- This screw is the axle of a small ball joint, 21 mm across, in a brass lamp. It also sets the joint's friction.
- Heights are from the joint plane, through the ball's centre.
- Upper half: a 5 mm hole, with a pocket 10.3 mm across whose floor is at +5.4 mm. Disc springs, 10 mm across with a 5.2 mm hole, lie in it. They must be held at exactly 3.2 mm high, where they press with 640 N.
- Lower half: a flat seat at -4 mm, then an M4 thread 6.5 mm deep.
- Insulated wires rub past the screw between -4 and +4 mm whenever the head moves.
- Nothing may stand out of the ball, and the end that shows should look like brass.
- 600 a year.

Spring height must not depend on how hard someone tightens, so the screw has a shoulder. Its 4.9 mm shank seats at -4 mm and the head's underside then lies at +8.6 mm, which leaves the springs exactly 3.2 mm. Shank, shoulder and underside are turned in one chucking, because that 12.6 mm length sets the friction. The upper half turns under the springs and drags at the screw's head, so the thread goes in with thread lock: half a turn back would lift the head 0.35 mm and cost the springs over half their force.

The shank is smooth over its whole length, and the M4 thread starts only below the shoulder, so no thread touches the wires.

The head is 10 mm across, covers the springs and is domed to the ball's own radius, flush with it. A slot 1.2 mm wide and 1 mm deep takes a screwdriver.

Free-cutting steel carries the load: 640 N on the 3 mm thread relief is about 90 MPa, before the tightening against the shoulder. Brass plating matches the colour, though it won't age like solid brass.

CAD program (OpenSCAD, mm):

```openscad
// Pivot screw. Its shoulder seats in the lower half and sets the springs; only its smooth shank meets the wires. The head is flush with the ball.

$fn = 96;

RELIEF_W = 2;
RELIEF_DEPTH = 0.7;
M4 = 4;
M4_PITCH = 0.7;
BALL_D = 21;
CUP_DEPTH = 4;
PIVOT_SEAT_AT = 5.4;
PIVOT_D = 4.9;
PIVOT_THREAD_L = 6;
PIVOT_HEAD_D = 10;
SLOT_W = 1.2;
SLOT_DEPTH = 1;
SPRING_T = 3.2; // three nested pairs of disc springs, 3.75 high when free, press with 640 N
PIVOT_HEAD_AT = PIVOT_SEAT_AT + SPRING_T;
EPS = 0.01;

// A male thread that hangs from a shoulder at z = 0, with its relief and chamfer.
module threaded_end(d, length, pitch) {
    r = d / 2;
    width = RELIEF_W * pitch;
    depth = RELIEF_DEPTH * pitch;
    rotate_extrude()
        polygon([
            [0, EPS],
            [r - depth, EPS],
            [r - depth, -width],
            [r, -width],
            [r, depth - length],
            [r - depth, -length],
            [0, -length]
        ]);
}

module head() {
    rotate_extrude()
        intersection() {
            translate([0, PIVOT_HEAD_AT])
                square([PIVOT_HEAD_D / 2, BALL_D / 2]);
            circle(d = BALL_D, $fn = 360);
        }
}

module shank() {
    translate([0, 0, -CUP_DEPTH])
        cylinder(d = PIVOT_D, h = CUP_DEPTH + PIVOT_HEAD_AT + EPS);
}

module thread() {
    translate([0, 0, -CUP_DEPTH])
        threaded_end(M4, PIVOT_THREAD_L, M4_PITCH);
}

module slot() {
    translate([-BALL_D / 2, -SLOT_W / 2, BALL_D / 2 - SLOT_DEPTH])
        cube([BALL_D, SLOT_W, SLOT_DEPTH + EPS]);
}

difference() {
    union() {
        head();
        shank();
        thread();
    }
    slot();
}
```
